At the end of a track made of two parallel tubes, a sliding platform must be caught if its drive fails. This piece holds the two rubber-like buffers that catch it. Yearly need: 20.

Datum: midway between the tubes, level with their underside. The tubes are 100 wide and 200 high, centred at ±220 mm, with closed ends. Each end offers four M12 threads, 30 mm either side of its centre, at heights of 30 and 180 mm. The buffers sit at ±150 mm, 321 mm up, on M12 studs, and face along the track.

Each buffer pushes outward with up to 12 kN. One arm of the platform runs on past this piece: it begins 235 mm from the centre and 297 mm up, and must not touch. The piece must come off again to slide the platform out.

The buffers sit well above the tubes, so the piece is a bracket in bending. A flat 20 mm plate, cut to outline and screwed to both tube ends with eight countersunk M12 screws, does it without welding and can be taken off.

The worst line runs through the upper screws. There, 12 kN × 141 mm = 1.69 kN·m acts on half the plate, 270 mm wide less two 27 mm countersinks: 1.69 × 10⁶ / (216 × 20² / 6) = 117 MPa. The load enters at one point and won't spread over the full width, so I choose S355 for its reserve.

The plate is 540 mm wide at the tubes and narrows from 203 mm up. At 297 mm its edge is 225.5 mm from the centre, which leaves the passing arm 9.5 mm. Below, the middle is cut away between the tubes, where no screw or buffer needs it.

CAD program (FreeCAD, mm):

```python
"""Beam tail plate, drawn lying flat: x runs across the tubes, y is the height above their underside, z points outward from their ends."""

import FreeCAD as App
import Part
from FreeCAD import Vector

CLEAR = {6: 6.6, 8: 9, 10: 11, 12: 13.5, 16: 17.5, 20: 22}  # ISO 273 medium
GRIND = 0.5  # ground off the seats of the parts that carry the tubes; this plate isn't ground
FOOT = (270, 220, 30)
FOOT_Z = 75
TRACK_L, END_T = 2000, 20
TUBE = (TRACK_L - 4 * END_T, 100, 200, 5)  # length, width, height, wall
FRAME_Z = FOOT_Z + FOOT[2]
CAP_HOLES = [(y, z) for y in (-30, 30) for z in (30, 180)]
RAIL_L = 1950
FRAME_SEAT = (RAIL_L, 90, 20 - GRIND)
SEAT1_Z = FRAME_Z + TUBE[2] + FRAME_SEAT[2]
RAIL45 = dict(w=45, h=38, waist=33, pitch=52.5, holes=37, hole=14, head=20, sink=17, top=60, gap=8, wide=120, body=86, flange=22, long=188, steel=140, bolts=(80, 100), thread=12)
CARRIAGE, CARRIAGE_Z = (580, 864, 30 - 2 * GRIND), SEAT1_Z + RAIL45["top"]
RISER_Z = CARRIAGE_Z + CARRIAGE[2]
RISER_FOOT = (580, 90, 20 - GRIND)
RISER_H = 300
WALL_Z = RISER_Z + RISER_FOOT[2]
RISER_TOP = (700, 520, 25 - GRIND)
BEAM_Y = 220
BEAM_PAD = (670, 140, 40 - GRIND)
BEAM_PAD_Z = WALL_Z + RISER_H + RISER_TOP[2]
BEAM_Z = BEAM_PAD_Z + BEAM_PAD[2]
BEAM_TAIL, TAIL_BUFFER = [(130, 930), (170, 890), (170, BEAM_Z), (270, BEAM_Z), (270, 1000), (200, 1148), (185, 1163)], (150, 1118)


def both_halves(half, z=0):
    return [(u, v - z) for u, v in half] + [(-u, v - z) for u, v in reversed(half)]


def level(points, z):
    return [Vector(x, y, z) for x, y in points]


def through(points, d, t):
    return [Part.makeCylinder(d / 2, t, point) for point in level(points, 0)]


def outline(points):
    corners = level(points, 0)
    return Part.Face(Part.makePolygon(corners + corners[:1]))


half = BEAM_TAIL
tube_y = BEAM_Y
tube_z = BEAM_Z
buffer = TAIL_BUFFER

screws = [(side * tube_y + y, z) for side in (-1, 1) for y, z in CAP_HOLES]
plate = outline(both_halves(half, tube_z)).extrude(Vector(0, 0, END_T))
plate = plate.cut(through(both_halves([buffer], tube_z) + screws, CLEAR[12], END_T))

# ISO 10642 M12
sink = (27 - CLEAR[12]) / 2  # depth of the 90 degree countersink
plate = plate.cut([Part.makeCone(CLEAR[12] / 2, 27 / 2, sink, point) for point in level(screws, END_T - sink)])

result = plate
Part.show(result)
```
